Behind a robot's dark window, the border of its screen would show as a bright frame. This part hides that border.

From the centre of the lit area, on the face of the glass:

- Lit area 35 x 17.5 mm, which must stay free, but for up to 1 mm at its corners.
- Glass 42 wide, from 10.9 above to 16.3 below. From 12.8 below, its face steps back for the driver chip.
- A plastic rim, flush with the glass, begins 0.2 outside it and is 1 wide. The gap at the top should be hidden too.
- The dark window shows what lies from 13.8 above to 16 below, at its middle; it narrows toward its top and bottom.
- The head's curved wall is near the upper corners. Its upright axis lies 11.2 behind the glass face; its inside radius is about 25.6 at 8 above and 23.5 at 12 above.
- Nothing may press on the glass.
- 60,000 a year, fitted by hand.

Black foam with an adhesive back is opaque, soft on glass and placed in one move. It is die-cut from 1 mm sheet.

The window is 35.6 x 18.1 mm, which leaves 0.3 along the lit area's sides for placing by hand. Its 2 mm corner radius hides about 0.4 mm of the lit corners. Placed 0.3 off both ways, it hides 2 x (√2 - 1) = 0.83 mm of one corner; a 3 mm radius would hide 1.24 mm, more than the 1 mm allowed. The outside is 42 x 29.5. The upper edge lies 12.25 mm above the centre and covers the gap between glass and rim. The lower edge lies 5 mm further from the centre, at 17.25 below. At 12.25 it would stop 0.55 mm short of the driver's step, and the foam would lie flat everywhere. But this would leave the lowest 4 mm of the glass bare, and the window shows nearly all of that strip. So the foam spans the step and ends on the rim, and its 6 mm corners clear the head's wall there too.

The corners have a radius of 6 mm. A square upper corner would stand √(21² + 12.2²) = 24.3 mm from the head's axis, where the wall is at 23.5. Rounded, it stays more than 1 mm clear. The webs are 3.2 mm wide, and the lower one 8.2 mm, enough to handle the ring without stretching it.

The model, in CadQuery:

```python
"""Light mask."""

import cadquery as cq

ACTIVE = (35, 17.5)
MASK_T, MASK_WEB = 1, 3
MASK_DROP = 5  # the lower web is wider by this, to span the driver's step and end on the rim

MASK_WINDOW = (ACTIVE[0] + 0.6, ACTIVE[1] + 0.6)
MASK_SIZE = (MASK_WINDOW[0] + 2 * MASK_WEB + 0.4, MASK_WINDOW[1] + 2 * MASK_WEB + 0.4 + MASK_DROP)
MASK_CORNER, MASK_WINDOW_CORNER = 6, 2

window = (
    cq.Workplane("XY")
    .rect(*MASK_WINDOW)
    .extrude(MASK_T)
    .edges("|Z")
    .fillet(MASK_WINDOW_CORNER)
)

result = (
    cq.Workplane("XY")
    .center(0, -MASK_DROP / 2)
    .rect(*MASK_SIZE)
    .extrude(MASK_T)
    .edges("|Z")
    .fillet(MASK_CORNER)
    .cut(window)
)
```
